For one hand to draw a rack server forward; one on each side of its front.

- Mounts on the front of an upright steel tab, 1.2 mm thick, with two 5.1 mm holes, one 26 mm above the other. They are countersunk at 90 degrees from behind, to a width of 6.7 mm.
- The tab's back closes against flat screw heads, so nothing may stand out there.
- Datum: the midpoint between the holes. A knurled screw head, 12 mm across and 6 mm high, sits on the tab with its centre 7 mm to one side of the line through the holes. Fingers must be able to turn it.
- Pull: 125 N straight forward, if one hand does all the work.
- Must stay within the 44.45 mm height of a rack unit.
- Indoor use; 200,000 a year.

A ring 35 mm long and 37 mm wide gives a finger a 24.5 mm eye and stays well inside the rack unit. The loop is 5.5 mm thick, so its side reaches past the near edge of the knurled head. The eye therefore opens towards the tab through a neck 15 mm wide, which leaves 3.2 mm between each leg and the head.

It is moulded in PA6 with two 5 mm studs in one piece. Heat staking fills the countersinks, so the back stays flush and no screws are needed. At 125 N each stud carries 62.5 / 19.6 = 3.2 MPa.

The mould parts at mid-thickness, with 2 degrees of draft to each side. Pits of 9 x 3.5 mm core out the legs, which are the thickest places. Edges that the hand touches are rounded to 1.5 mm.

The part in CadQuery (millimetres):

```python
"""Loop, as staked to the tab: x points forward from the tab's face, y up, and z to the side of the knurled screw.

The studs are moulded as plain 5 mm cylinders, 1.5 mm long; staking spreads their ends to the shape drawn here.
"""

import math

import cadquery as cq

T = 1.2
RIVET_D = 4
RIVET_SINK = 5.7  # with RIVET_D, sets the depth of the studs' flared ends
SINK_H = (RIVET_SINK - RIVET_D) / 2
LOOP_L = 35
LOOP_W = 37
LOOP_H = 5.5
LOOP_R = 16
LOOP_EDGE_R = 1.5
DRAFT = 2
EYE_X, EYE_D, EYE_NECK, EYE_R = 18.5, 24.5, 15, 5
STUD_Y, STUD_D = 13, 5  # studs, heat staked flush in the tab
CORE_X, CORE = 6.5, (9, 3.5)  # the pits in the legs are drawn out to core them

# the rounding between neck and eye: its centre, and where it meets the eye
round_y = EYE_NECK / 2 + EYE_R
round_x = EYE_X - math.sqrt((EYE_D / 2 + EYE_R) ** 2 - round_y**2)
share = EYE_D / (EYE_D + 2 * EYE_R)
meet_x = EYE_X + share * (round_x - EYE_X)
meet_y = share * round_y

loop = (
    cq.Workplane("XY")
    .moveTo(-T, EYE_NECK / 2)
    .lineTo(round_x, EYE_NECK / 2)
    .tangentArcPoint((meet_x, meet_y), relative=False)
    .threePointArc((EYE_X + EYE_D / 2, 0), (meet_x, -meet_y))
    .tangentArcPoint((round_x, -EYE_NECK / 2), relative=False)
    .lineTo(-T, -EYE_NECK / 2)
    .lineTo(-T, -LOOP_W / 2)
    .lineTo(LOOP_L - LOOP_R, -LOOP_W / 2)
    .tangentArcPoint((LOOP_L, LOOP_R - LOOP_W / 2), relative=False)
    .lineTo(LOOP_L, LOOP_W / 2 - LOOP_R)
    .tangentArcPoint((LOOP_L - LOOP_R, LOOP_W / 2), relative=False)
    .lineTo(-T, LOOP_W / 2)
    .close()
    .extrude(LOOP_H / 2, taper=DRAFT)
    .mirror("XY", union=True)
)

# square ends on the legs, at x = 0
loop = loop.cut(cq.Workplane("XY").box(2 * T, 2 * LOOP_W, 2 * LOOP_H).translate((-T, 0, 0)))
loop = loop.faces("|Z").edges("not <X").fillet(LOOP_EDGE_R)

stud = (
    cq.Workplane("XY")
    .polyline(
        [
            (0, 0),
            (0, STUD_D / 2),
            (SINK_H - T, STUD_D / 2),
            (-T, STUD_D / 2 + SINK_H),
            (-T, 0),
        ]
    )
    .close()
    .revolve(360, (0, 0, 0), (1, 0, 0))
)
for y in (-STUD_Y, STUD_Y):
    loop = loop.union(stud.translate((0, y, 0)))

cores = (
    cq.Workplane("XY", origin=(0, 0, -LOOP_H / 2))
    .pushPoints([(CORE_X, -STUD_Y), (CORE_X, STUD_Y)])
    .slot2D(*CORE)
    .extrude(LOOP_H / 2, taper=DRAFT)
)

result = loop.cut(cores)
```
